Floor of a four-rotor aircraft; a second plate lies 20 mm above. Datum: aircraft centre, nose to -y, in mm.

- Arms, 20 square, on the diagonals: M3 at radius 44 and 72, 5.2 N m of bending each.
- Speed controller, 38 square, turned 45°, enters from below through a nylon lining that takes up 1.4 a side.
- M3: standoffs (±42, -146), (±21, 152); power board ±26.5 about (0, -81); radio (±20, -202 ± 22), its 27 x 44 cooler hanging through at y = -204.
- Battery tray: M3 from below, x = ±21, y = 42 to 170 by 32.
- Payload dampers: 6 necks, 1 grooves, (±35, -170 and -220).
- M2.5: ranger (±15, -135), payload socket (25 and 37, -133).
- Web pegs, 2.3: (±27, 54 and 154), (±52.6, -80), (±42.9, -191.5).
- Grommets, 12: (±43, -68), (-29, -134), (36, -119.5).
- Computer's fan, 25 square, 7 above this plate at (0, -121): air from below.

100 a year.

The arms' bending decides this part. With the other plate 20 mm above, 5.2 N m becomes about 250 N in the plane of the sheet, so thin metal is enough. The dampers' grooves fix it at 1 mm. I take 6061-T6, routed and anodised, which suits an outline with many holes and no bends.

The hatch is a 52 mm square turned 45°, like the controller that passes it. Its flats face the arms and leave 16 mm of metal in front of each inner arm screw. The plate is 120 mm wide at the hub, where the arms pull, 96 at the nose and 62 at the tail.

Triangular windows lighten the tail. They leave a zigzag of 4 mm ribs, which resists twist better than a ladder of straight ones. The tray's holes are 4.2 mm, for self-clinching nuts, so a crew can move the battery from below without holding a nut inside. Inside corners are rounded for the router. The two windows in the nose are rounded at 2.5 mm, like the tail's: corners of 4 mm would clear the front corners of the radio's cooler by only 0.1 mm, which the play of the screws uses up. At 2.5 mm they clear it by 0.7 mm.

The model, in FreeCAD:

```python
"""Lower plate."""

import math
import FreeCAD as App
import Part
from FreeCAD import Vector

M3_CLEAR = 3.2
M25_CLEAR = 2.7
PRESS_NUT_HOLE = 4.2
ARM_ANGLES = (135, 45, -45, -135)  # far left, far right, near right, near left
ROOT_BOLTS = (44, 72)
PLATE = 1
PLATE_CORNER = 4
WINDOW_CORNER = 2.5  # clears the square corners of the radio's cooler
LOWER_W, LOWER_NOSE, NOSE_CORNER = 96, -233, 12
TAIL_W, LOWER_TAIL, HUB_W, HUB_YS, TAIL_FLARE = 62, 176, 120, (-68, 60), 12
TRUSS_X, TRUSS_YS, TRUSS_RIB, TRUSS_CORNER = 18.5, range(56, 177, 24), 4, 2.5  # a zigzag of ribs closes the tail against twist
HATCH, HATCH_CORNER = 52, 14  # in the lower plate: the motors are plugged in through it, and the speed controller drops out
LEAD_HOLE = 12
POST_X, NOSE_POST_Y, TAIL_POST_Y = 42, -146, 152  # standoffs keep the plates from peeling off the keels
DAMPER_X = 35
DAMPER_YS = (-220, -170)
DAMPER_HOLE = 6
PORT_PLACE = (31, -136)
PORT_BOLT = (6, 3)
PORT_LEAD_X = 5
KEEL_PEG = 10
TAIL_KEEL_X = 27
TAIL_KEEL_Y = 44
TAIL_KEEL_L = 130
NOSE_KEEL_X = 53.5
NOSE_KEEL_Y = -70
NOSE_KEEL_L = 142
NOSE_KEEL_TOE = 5
COVER_END = 158
RADIO_Y = -202
RADIO_BOLT = (20, 22)
RANGER_BOLT = 15
DOWN_RANGER_Y = -135
POWER_Y = -81
POWER_BOLT = 26.5
COMPUTER_Y = -124
TRIM_X, TRIM_PITCH, TRIM_STEPS = 21, 32, 3  # the tray is screwed on one step further aft for each 130 g of payload
PACK_Y = 74  # without payload


def corners(x, y, centre=0):
    return [(sx * x, centre + sy * y) for sy in (-1, 1) for sx in (-1, 1)]


def pair(x, y):
    return [(-x, y), (x, y)]


def polar(r, angle):
    return r * math.cos(math.radians(angle)), r * math.sin(math.radians(angle))


def both_sides(half):
    """The corners of an outline that is symmetric about x = 0, from those of its right half."""
    return [*half, *[(-x, y) for x, y in reversed(half)]]


HUB_HOLES = [polar(r, a) for a in ARM_ANGLES for r in ROOT_BOLTS]
POSTS = pair(POST_X, NOSE_POST_Y) + pair(TRIM_X, TAIL_POST_Y)
TRIM_HOLES = [p for step in range(-1, TRIM_STEPS + 1) for p in pair(TRIM_X, PACK_Y + step * TRIM_PITCH)]
PORT_HOLES = [(PORT_PLACE[0] + x, PORT_PLACE[1] + y) for x, y in pair(*PORT_BOLT)]
POWER_HOLES = corners(POWER_BOLT, POWER_BOLT, POWER_Y)
RADIO_HOLES = corners(*RADIO_BOLT, RADIO_Y)
DAMPERS = [p for y in DAMPER_YS for p in pair(DAMPER_X, y)]
TAIL_KEELS = [(x, y, 90) for x, y in pair(TAIL_KEEL_X, TAIL_KEEL_Y)]
NOSE_KEELS = [(x, y, -90 - math.copysign(NOSE_KEEL_TOE, x)) for x, y in pair(NOSE_KEEL_X, NOSE_KEEL_Y)]
KEEL_HOLES = [(x + polar(r, angle)[0], y + polar(r, angle)[1])
              for keels, length in ((TAIL_KEELS, TAIL_KEEL_L), (NOSE_KEELS, NOSE_KEEL_L))
              for x, y, angle in keels for r in (KEEL_PEG, length - 2 * KEEL_PEG)]
LOWER_WINDOWS = [((0, COMPUTER_Y + 5), 26, 10), ((0, RADIO_Y + 1), 30, 52)]
RISER_X = 43
RISER_Y = -68
NOSE_LEAD = (-29, -134)
PORT_LEAD = (PORT_PLACE[0] + PORT_LEAD_X, -119.5)
LOWER_LEADS = [*pair(RISER_X, RISER_Y), NOSE_LEAD, PORT_LEAD]


def rounded(points, radii, inset=0):
    """A face with a radius at each corner; inset moves the sides of a convex one inwards."""
    points = [Vector(x, y, 0) for x, y in points]
    n = len(points)
    arcs = []
    for k, (p, r) in enumerate(zip(points, radii)):
        u = (points[k - 1] - p).normalize()
        v = (points[(k + 1) % n] - p).normalize()
        half = u.getAngle(v) / 2
        inward = (u + v).normalize()
        centre = p + inward * ((r + inset) / math.sin(half))
        reach = (r + inset) / math.tan(half)
        start = centre + (p + u * reach - centre).normalize() * r
        end = centre + (p + v * reach - centre).normalize() * r
        arcs.append((start, centre - inward * r, end))
    edges = []
    for k, arc in enumerate(arcs):
        edges.append(Part.Arc(*arc).toShape())
        edges.append(Part.LineSegment(arc[2], arcs[(k + 1) % n][0]).toShape())
    return Part.Face(Part.Wire(edges))


def truss_windows(ys):
    """The triangles between the ribs of a zigzag along the tail."""
    zigzag = [(TRUSS_X * (-1) ** k, y) for k, y in enumerate(ys)]
    return [rounded(zigzag[k:k + 3], [TRUSS_CORNER] * 3, TRUSS_RIB / 2) for k in range(len(ys) - 2)]


def flat_plate(outline, openings, windows, holes, thick=PLATE):
    """A routed plate: openings as faces, windows as (middle, width, length), holes as {diameter: places}."""
    up = Vector(0, 0, thick)
    cutters = [face.extrude(up) for face in openings]
    for (x, y), width, length in windows:
        w, h = width / 2, length / 2
        points = [(x - w, y - h), (x + w, y - h), (x + w, y + h), (x - w, y + h)]
        cutters.append(rounded(points, [WINDOW_CORNER] * 4).extrude(up))
    for d, places in holes.items():
        for x, y in places:
            cutters.append(Part.makeCylinder(d / 2, thick, Vector(x, y, 0)))
    return outline.extrude(up).cut(cutters)


side, hub, tail, (near, far) = LOWER_W / 2, HUB_W / 2, TAIL_W / 2, HUB_YS
points = both_sides([(side, LOWER_NOSE), (side, -COVER_END), (hub, near), (hub, far), (tail + TAIL_FLARE, far), (tail, far + TAIL_FLARE), (tail, LOWER_TAIL)])
outline = rounded(points, [NOSE_CORNER if y == LOWER_NOSE else PLATE_CORNER for x, y in points])
hatch = rounded([polar(HATCH / math.sqrt(2), a) for a in (0, 90, 180, 270)], [HATCH_CORNER] * 4)

result = flat_plate(outline, [hatch, *truss_windows(TRUSS_YS)], LOWER_WINDOWS,
                    {M3_CLEAR: HUB_HOLES + POSTS + POWER_HOLES + RADIO_HOLES, PRESS_NUT_HOLE: TRIM_HOLES, DAMPER_HOLE: DAMPERS,
                     M25_CLEAR: pair(RANGER_BOLT, DOWN_RANGER_Y) + PORT_HOLES + KEEL_HOLES, LEAD_HOLE: LOWER_LEADS})
Part.show(result)
```
